A motor is fitted into a hollow aluminium beam through an opening in the beam's rear wall. Once the motor is in, the opening must be closed against dust and fingers, and a fitter must be able to open it again.

- Opening: 60 x 60 mm with 5.5 mm corner radii. Its centre is the datum.
- M3 threads in the 4 mm wall: x ±34, z ±22 mm.
- The beam's face ends 38 mm to one side of the datum, and 51 mm above and below it.
- The closure carries no load beyond a hand's touch.
- The air is dry, and the face can be seen.
- 1,200 a year.

With no load to carry, a flat plate is enough: 1.5 mm 5052-H32, laser-cut with its holes in one operation and no bends. Anodising suits the visible face.

The side screws have to sit in the 8 mm between the opening and the end of the beam. The plate is 75.5 mm wide, so it stops 0.25 mm short of that end and leaves 3.75 mm from each hole's centre to the edge.

It is 70 mm high and overlaps the opening by 5 mm above and below, and by 7.75 mm at the sides. Corners are rounded to 3 mm.

Four 3.4 mm holes clear the M3 screws. Taking these out frees the plate without touching the motor.

The model, in CadQuery:

```python
"""Motor hatch."""

import cadquery as cq

CLEAR = {3: 3.4, 4: 4.5, 5: 5.5, 6: 6.6, 8: 9}
PANEL_T = 1.5
HATCH_SCREWS = [(x, z) for x in (-34, 34) for z in (-22, 22)]

hatch = (
    cq.Workplane("XZ")
    .rect(75.5, 70)
    .extrude(-PANEL_T)
    .edges("|Y")
    .fillet(3)
    .faces("<Y")
    .workplane(origin=(0, 0, 0))
    .pushPoints(HATCH_SCREWS)
    .hole(CLEAR[3])
)

result = hatch
```
